The outer face of a robotic mower's wheel needs a cover that hides the wheel screw and keeps grass out. It should go on and come off by hand, and stay on over bumps. Two per mower make 40,000 a year.

Take z = 0 at the tyre's outer face, negative inward. The tyre leaves a round opening of 93 mm radius. Behind it, the rim has a flat ledge at z = -2.6, from 93 mm in to a radius of 88.4 mm, where a round recess begins. The floor of the recess is a web from z = -15 to -18. It has four slots a quarter turn apart, each 12.6 mm wide, between radii of 84.6 and 88.2 mm. The screw's head reaches z = -7.

Stay within 3 mm outside the tyre's face. The cover sees full sun, water and knocks from edging stones.

Sun and knocks point to ASA, which keeps its colour outdoors and bends enough for snap arms. Everything is moulded in one piece, so no screws or clips are needed.

The disc has a radius of 92 mm, 1 mm inside the tyre, and is 2.2 mm thick, but up to 4 mm at its edge, which cools last and can show sink marks. Its middle is flat, with a raised swirl inside a shallow ring groove, and nothing stands more than 1.6 mm proud.

A skirt of 88 mm radius centres it in the recess. Below z = -6.5 the skirt is cut away except for four arms, 12 mm wide, which pass through the slots. Each barb reaches 88.9 mm and so catches 0.7 mm behind the web. With 13 mm of free length and a root of 1.9 mm, the strain on fitting is 1.5 × 1.9 × 0.7 / 13² = 1.2%.

The catching faces slope, and fall 1.8 mm over their 0.9 mm, from z = -17.7 to -19.5. With ASA at 2,000 N/mm², an arm presses outward with 2000 × 12 × 1.9³ × 0.7 / (4 × 13³) = 13 N as it lets go. At a friction of 0.3, a straight pull then takes 4 × 13 × (0.3 + 0.5) / (1 − 0.3 × 0.5) = 49 N. The cover weighs about 80 g, so over bumps that holds some 60 times its weight. Faces that fell only 0.45 mm would leave 12 mm of free length and 17 N an arm, and take 4 × 17 × (0.3 + 2) / (1 − 0.3 × 2) = 390 N, too much for a hand.

The disc's gentle slopes give fingers no hold, so the flat beside the swirl has two finger hollows, 20 mm square and 9 mm deep, with a bar of 12 mm between them to pinch. They lie clear of the screw, and their floors end at z = -12.2, 2.8 mm before the web. The force it takes is still to be tested. The inside corners between arms and skirt are rounded, since the arms bend there. Small slides form the necks behind the barbs.

CAD program (CadQuery, mm):

```python
"""Wheel disc."""

import cadquery as cq


def oblong(x0, x1, y0, y1):
    return [(x0, y0), (x1, y0), (x1, y1), (x0, y1)]


DRAFT = 0.02  # 1.15 degrees
ROOT_R = 0.8  # in the corners between the snap arms and the skirt
WHEEL_WIDTH = 40
RIM_R = 111
DISC_R = 92
DISC_PROFILE = [(0, -1), (56, -1), (70, -4.5), (84, 0.5), (90, 1.5), (DISC_R, 0)]
DISC_SWIRL = [(-8, -30), (22, -26), (42, 4), (36, 42), (6, 62), (-18, 48), (-27, 6)]
DISC_SKIRT_R, DISC_SKIRT_END, RIM_WEB = 88, -6.5, -18
DISC_ARMS, DISC_ARM_WIDTH, DISC_BARB = range(0, 360, 90), 12, 0.9  # snap arms, which catch behind the rim's web
FINGER_HOLLOWS, HOLLOW_FLOOR = [oblong(-50, -30, y, y + 20) for y in (-26, 6)], -10  # the bar between them is pinched to pull the disc off


def grown(points, grow):
    """The corners (x, y) of an anticlockwise outline, moved outward."""
    spots, out = [cq.Vector(x, y, 0) for x, y in points], []
    for a, p, b in zip(spots[-1:] + spots, spots, spots[1:] + spots[:1]):
        m, n = ((v - u).normalized().cross(cq.Vector(0, 0, 1)) for u, v in ((a, p), (p, b)))
        q = p + (m + n) * (grow / (1 + m.dot(n)))
        out.append((q.x, q.y))
    return out


def outline(points, radius, z, grow=0):
    """A closed outline through corners (x, y), all convex and rounded alike."""
    wire = cq.Wire.makePolygon([cq.Vector(x, y, z) for x, y in grown(points, grow)], close=True)
    return wire.fillet2D(radius + grow, wire.Vertices()) if radius else wire


def prism(points, radius, z0, z1, grow, draft):
    """An outline from z0 to z1; it narrows by the draft on its way from z0."""
    ends = [outline(points, radius, z0, grow), outline(points, radius, z1, grow - draft * abs(z1 - z0))]
    return cq.Workplane(obj=cq.Solid.makeLoft(ends, True))


# The catching face falls twice as far as it stands out, so that a pull by hand frees it
barb = [(DISC_SKIRT_R + out, RIM_WEB - back) for out, back in ((0, -0.3), (DISC_BARB, 1.5), (DISC_BARB, 1.9), (-0.4, 4.8), (-1.5, 4.8))]
skirt = [(DISC_R, -2.3), (DISC_SKIRT_R, -2.6), *barb, (DISC_SKIRT_R - 2, -1.5)]
disc = (
    cq.Workplane("XZ")
    .polyline([*DISC_PROFILE, *skirt, *((r, z - 2.2) for r, z in DISC_PROFILE[3::-1])])
    .close()
    .revolve(360, (0, 0, 0), (0, 1, 0))
    .edges("%CIRCLE")
    .filter(lambda e: round(e.Center().z, 2) in (-2.6, -1.5))  # where the skirt meets the disc
    .fillet(1)
)

gap = (
    prism(oblong(DISC_ARM_WIDTH / 2, RIM_R, DISC_ARM_WIDTH / 2, RIM_R), 0, DISC_SKIRT_END, -WHEEL_WIDTH, 0, -DRAFT)
    .faces(">Z")
    .edges()
    .fillet(ROOT_R)
)
for a in DISC_ARMS:
    disc = disc.cut(gap.rotate((0, 0, 0), (0, 0, 1), a))

disc = disc.union(prism(DISC_SWIRL, 22, -2.8, 1.6, 1.5, 0.7))
disc = disc.cut(prism(DISC_SWIRL, 22, -5, -0.6, -0.6, 0.7).faces(">Z").edges().fillet(1.2))
disc = disc.cut(prism([(4, -10), (38, -2), (38, 2), (18, 0)], 1.5, 2, 0.9, 0, 0.5))

for hollow in FINGER_HOLLOWS:  # their walls and floors
    disc = disc.union(prism(hollow, 5, -2.5, HOLLOW_FLOOR - 2.2, 2.2, DRAFT).faces("<Z").edges().fillet(3.7))
for hollow in FINGER_HOLLOWS:
    disc = disc.cut(prism(hollow, 5, 0, HOLLOW_FLOOR, 0, DRAFT).faces("<Z").edges().fillet(1.5))

result = disc
```
